Two a year of this bridge carry the hip of a knee test rig. The datum is the point where the horizontal hip axis crosses a fore-and-aft pin. A hip block, 202 mm long and 26 mm thick, hangs on the 12 mm pin in two 12 x 28 x 8 mm bearings, and must rock 15° each way and no further; the bridge's part round the pin stands in a window 34 mm fore and aft by 54 mm. On the hip axis, a flanged stub seats 121 mm to one side, with a 20 mm spigot and four M8 screws at ±21 and ±19 mm. A 20 mm plain stub seats 116 mm to the other side. All of the 2,500 N vertical load leaves through the flanged stub; the plain one only steadies.

The load leaves at one end, so the bridge is lopsided: 60 mm wide on the flanged side, 30 mm elsewhere. Its flanged leg has only 18 mm, between the swinging block and the stub. Across the upper pair of M8 threads 44 mm of its width is left, and 2,500 N x 112 mm gives 118 MPa. That is why I choose 7075-T6, which yields at about four times that.

The bridge is also the rocking stop: its underside lies 38.7 mm above the axis, where the block's edge arrives at 15°. The legs start at 103 mm, and the block passes them with 1.2 mm to spare. Inside corners have an 8.5 mm radius for the cutter. A 38 mm round lug hangs from the middle, 30 mm thick, with a bearing seat in each face and 5 mm of wall round it. Everything is milled from one block.

CAD program (build123d, mm):

```python
"""Yoke. Bridges the hip block from stub to stub; its lug carries the abduction bearings."""

import math
from build123d import *

X = Vector(1, 0, 0)
Y = Vector(0, 1, 0)


def sin(degrees):
    return math.sin(math.radians(degrees))


def cos(degrees):
    return math.cos(math.radians(degrees))


def corners(a, b):
    return [(i * a, j * b) for j in (-1, 1) for i in (-1, 1)]


def on_y(pattern, y):
    return [(x, y, z) for x, z in pattern]


PITCH = {3: 0.5, 4: 0.7, 5: 0.8, 6: 1, 8: 1.25, 10: 1.5, 12: 1.75, 20: 2.5}
BEARINGS = {"6000": (10, 26, 8), "6001": (12, 28, 8), "6002": (15, 32, 9), "6004": (20, 42, 12), "7003": (17, 35, 10), "7004": (20, 42, 12), "7201": (12, 32, 20), "32006": (30, 55, 17)}
LEAD_IN = 0.5


def housed(bearing):
    """Diameter (N7) and depth of a bearing's seat."""
    return BEARINGS[bearing][1] - 0.02, BEARINGS[bearing][2]


HIP_ABDUCTION = 15
NEAR_Y, FAR_Y = -178, 304  # inner faces of the uprights
COLUMN_D = 80
COLUMN_Y = FAR_Y - COLUMN_D
CARRIAGE_FACE = 46
HUB_PLATE = (160, 222, 12)
HUB_L = 44
NEAR_FACE = 42
NEAR_BLOCK_T = 18
HUB_FACE = COLUMN_Y - CARRIAGE_FACE - HUB_PLATE[2] - HUB_L
COLLAR = (26, 2)
YOKE_T, YOKE_OUT, YOKE_IN, YOKE_LOW, YOKE_TOP, LUG_D = 30, -NEAR_Y - NEAR_FACE - NEAR_BLOCK_T - COLLAR[1], 103, -16, 64, 38
YOKE_FAR, YOKE_FAR_T, YOKE_FAR_LOW, YOKE_FAR_FROM = HUB_FACE - 1, 60, -28, 30  # its far half is twice as thick
STUB_SPIGOT = (20, 8)
STUB_SCREWS = corners(21, 19)
HIP_BLOCK = (150, 202, 26)
YOKE_UNDER = HIP_BLOCK[2] / 2 * cos(HIP_ABDUCTION) + HIP_BLOCK[1] / 2 * sin(HIP_ABDUCTION)  # the block meets it at full abduction


def toward(point, into):
    """The place of a screw or tool at a point, with its -z along the given way."""
    return Location(Plane(origin=point, z_dir=-Vector(into)))


def lathe_body(outline):
    with BuildSketch(Plane.XZ) as half:
        Polygon(*outline, align=None)
    return Solid.revolve(half.sketch.face(), 360, Axis.Z)


def hole(points, into, d, depth, kind="drill", through=False, head=None):
    """Holes of one kind: drill, bore, ream, seat, tap, fine (tapped 1 mm) or port (tapped in a profile's own bore).
    head: the (diameter, depth) of a counterbore; with depth 0, of a countersink."""
    r, over = d / 2, 1 if through else 0
    if head and head[1]:
        outline = [(head[0] / 2, 0), (head[0] / 2, -head[1]), (r, -head[1])]
    elif head:
        outline = [(head[0] / 2, 0), (r, r - head[0] / 2)]
    elif kind in ("ream", "seat"):
        outline = [(r + LEAD_IN, 0), (r, -LEAD_IN)]
    else:
        outline = [(r, 0)]
    outline.append((r, -depth - over))
    if kind in ("tap", "ream") and not through:
        r, depth = ((d - PITCH[d]) / 2, depth + 2 * PITCH[d]) if kind == "tap" else (r - 0.08, depth + 1)
        outline += [(r, outline[-1][1]), (r, -depth)]
    point = 0 if through or kind in ("seat", "bore", "port") else 0.6 * r
    cutter = lathe_body([(0, 0), *outline, (0, -depth - over - point)])
    with Locations(*[toward(p, into) for p in points]):
        add(cutter, mode=Mode.SUBTRACT)


def tapped(points, into, m, depth, through=False):
    hole(points, into, m, depth, "tap", through)


def seat(point, into, d, depth, through=False):
    """A bored seat with a lead-in and a flat shoulder."""
    hole([point], into, d, depth, "seat", through)


def yoke_half(start, out, low):
    """The outline (y, z) of the bridge from start outward, with its leg."""
    return [(start, YOKE_UNDER), (YOKE_IN, YOKE_UNDER), (YOKE_IN, low), (out, low), (out, YOKE_TOP - 14), (out - 14, YOKE_TOP)]


d, w = housed("6001")
with BuildPart() as p:
    with BuildSketch(Plane.YZ) as s:
        near = [(-y, z) for y, z in yoke_half(LUG_D / 2, YOKE_OUT, YOKE_LOW)[::-1]]
        Polygon((LUG_D / 2, 0), (LUG_D / 2, YOKE_UNDER), (YOKE_FAR_FROM, YOKE_UNDER), (YOKE_FAR_FROM, YOKE_TOP), *near, (-LUG_D / 2, 0), align=None)
        fillet([v for v in s.vertices() if abs(v.Y - YOKE_UNDER) < 0.01 and v.X < YOKE_FAR_FROM - 1], 8.5)
        Circle(LUG_D / 2)
    extrude(amount=YOKE_T / 2, both=True)
    with BuildSketch(Plane.YZ) as far:
        Polygon(*yoke_half(YOKE_FAR_FROM, YOKE_FAR, YOKE_FAR_LOW), (YOKE_FAR_FROM, YOKE_TOP), align=None)
        fillet(far.vertices().sort_by_distance((YOKE_IN, YOKE_UNDER, 0))[0], 8.5)
    extrude(amount=YOKE_FAR_T / 2, both=True)
    for way in (-1, 1):
        seat((way * YOKE_T / 2, 0, 0), -way * X, d, w)
    hole([(YOKE_T / 2, 0, 0)], -X, round(d) - 4, YOKE_T, through=True)
    hole([(0, -YOKE_OUT, 0)], Y, BEARINGS["6004"][0], YOKE_OUT - YOKE_IN, "ream", through=True)
    hole([(0, YOKE_FAR, 0)], -Y, STUB_SPIGOT[0], YOKE_FAR - YOKE_IN, "ream", through=True)
    tapped(on_y(STUB_SCREWS, YOKE_FAR), -Y, 8, YOKE_FAR - YOKE_IN, through=True)

result = p.part
```
